- A camera looks up through the open middle of a robot's turning deck. This part shuts the bottom of that well, so that a hand reaching in meets nothing that moves against it, and it holds the window.
- Datum: the deck's axis and the underside of the turntable flange, whose bore is 144 mm.
- Window: a glass disc, 90 mm wide and 3 thick, held down by a ring 108 mm outside with M3 threads on a 100 mm circle. The camera needs 80 mm of clear view.
- A sensor's target, a screw head 10.5 mm across, hangs from the flange 92 mm from the axis.
- A fixed lamp stands 16 mm below the flange at the lowest position.
- Load: a hand or a dropped tool, 200 N.
- 500 a year.

If this part turned against the deck there would be a shear point at its edge. So it is fixed to the flange, and rises and turns with the deck.

A flat ring is all it takes: DC01 sheet, 3 mm, laser cut and powder coated. The outside is 170 mm. That overlaps the flange's bore by 13 mm all round and stays 2 mm inside the sensor's target. Four M4 screws on a 157 mm circle sit in the middle of the overlap and go in from below, out of reach of a hand in the well.

The 84 mm opening gives the camera its view and leaves a 3 mm ledge under the 90 mm glass. Four 3.4 mm holes on the 100 mm circle let the clamping ring be screwed on from below as well, so there are no screw heads to pick at from above. At 3 mm thick, the part keeps 13 mm from the lamp, screw heads not counted.

The model, in CadQuery:

```python
"""Well floor. Shuts the well under the flange, and rises and turns with the deck, so nothing in reach of a finger moves against it.

z = 0 is its own underside; the flange's underside, the datum, lies at z = 3."""

import cadquery as cq

BEZEL_BORE = 84
WELL_FLOOR_D = 170
WELL_FLOOR_T = 3
WELL_FLOOR_PCD = 157
BEZEL_PCD = 100
CLEAR = {3: 3.4, 4: 4.5, 5: 5.5, 6: 6.6, 8: 9, 10: 11, 12: 13.5}

result = (
    cq.Workplane("XY")
    .circle(WELL_FLOOR_D / 2)
    .circle(BEZEL_BORE / 2)
    .polarArray(WELL_FLOOR_PCD / 2, 0, 360, 4)
    .circle(CLEAR[4] / 2)
    .polarArray(BEZEL_PCD / 2, 0, 360, 4)
    .circle(CLEAR[3] / 2)
    .extrude(WELL_FLOOR_T)
)
```
